A folding quadcopter's arm swings open by hand and must stay there in flight. This piece catches it.

- Datum: the arm tube's axis when open, midway between two plates 21 mm apart. The tube is 16 mm across and arrives sideways.
- Opposite the side it comes from stand two 5 mm pillars, plate to plate, 12.6 mm from the axis and 7 mm apart along it.
- The middle of the piece lies 37 mm from the arm's pivot; the motor is 248 mm from the pivot.
- The arm must hold against 10 N at the motor and let go below 20 N.
- Motor torque, up to 0.22 N m, pushes the arm toward the pillars.
- No tools and no loose pieces in use. Outdoors, to 40 °C.
- 4,000 a year.

Holding and releasing by hand suits a springy C round the tube, moulded in glass-filled nylon. The release force should be about 12 N at the motor, or 3 N m, which is 80 N at the jaws; this needs a test on mouldings.

The mouth is about 14 mm wide, so each jaw gives 1 mm as the 16 mm tube passes. The wall is 2.5 mm at the back, or 2 mm in front of the pillars, and thins toward the jaws, which spreads the strain to about 1%. Flared lips guide the tube in, and the jaws are moulded 0.2 mm tighter than the tube to take up play.

A sleeve 20.8 mm high fills the gap between the plates. Its slot takes both pillars, so the clip can't turn and needs no screws. The jaws are 24 mm long and drafted both ways from the middle, where the mould parts. The slot widens toward both ends for its slides.

CAD program (CadQuery, mm):

```python
"""Arm clip. Holds the open arm: jaws on a sleeve that sits over two pillars, between the plates."""

import math
import cadquery as cq

DRAFT = 1  # degrees, on mouldings
PLATE_GAP = 21
PILLAR_D = 5
TUBE_D = 16
PILLAR_BORE = PILLAR_D + 0.2
CLIP_L = 24
CLIP_MOUTH = 14.3
CLIP_GRIP = 0.2
JAW_R, JAW_SHIFT, JAW_LIP, JAW_LIP_T = 9.5, 1, (-5, 9.1), 0.9  # the back of the jaws lies off centre, so they taper and strain evenly, by 1%
CLIP_POST, CLIP_PILLARS = 12.6, 7
SLEEVE_H, SLEEVE_D = PLATE_GAP / 2 - 0.1, PILLAR_BORE + 2.7  # where the clip sits on its pillars
BORE_LEAD_IN = 0.3


def polar(r, angle):
    return r * math.cos(math.radians(angle)), r * math.sin(math.radians(angle))


def jaw_section(x, thinner=0):
    """Section of the C, with a lead-in at each jaw; the jaws are moulded closer than the tube."""
    seat, back, (y, z) = TUBE_D / 2 + thinner, JAW_R - thinner, JAW_LIP
    grip = 180 - math.degrees(math.asin(CLIP_MOUTH / TUBE_D))
    lip = [polar(seat - CLIP_GRIP, grip), (y + thinner, z - JAW_LIP_T + thinner / 2), (y + thinner, z - thinner), (JAW_SHIFT, back)]
    other_lip = [(y, -z) for y, z in reversed(lip)]
    return (
        cq.Workplane("YZ", origin=(x, 0, 0))
        .polyline(lip)
        .threePointArc((back + JAW_SHIFT, 0), other_lip[0])
        .polyline(other_lip[1:], includeCurrent=True)
        .threePointArc((seat, 0), lip[0])
        .close()
    )


def snap_jaws(length):
    """The tube lies along x and snaps in from -y."""
    thinner = length / 2 * math.tan(math.radians(DRAFT * 0.75))
    sections = [jaw_section(x, thinner * bool(x)).val() for x in (-length / 2, 0, length / 2)]
    return cq.Workplane(obj=cq.Solid.makeLoft(sections, True))


def pillar_room(span):
    """A sleeve's bore, with a lead-in at each end; a slot, as it takes two pillars."""
    return (
        cq.Workplane("XY")
        .slot2D(span + PILLAR_BORE, PILLAR_BORE)
        .extrude(SLEEVE_H - BORE_LEAD_IN, taper=-DRAFT * 0.6)
        .faces(">Z")
        .wires()
        .toPending()
        .extrude(BORE_LEAD_IN, taper=-45)
        .mirror("XY", union=True)
    )


sleeve = (
    cq.Workplane("XY", origin=(0, CLIP_POST, 0))
    .slot2D(CLIP_PILLARS + SLEEVE_D, SLEEVE_D)
    .extrude(SLEEVE_H, both=True)
)

result = (
    snap_jaws(CLIP_L)
    .union(sleeve)
    .cut(pillar_room(CLIP_PILLARS).translate((0, CLIP_POST, 0)))
)
```
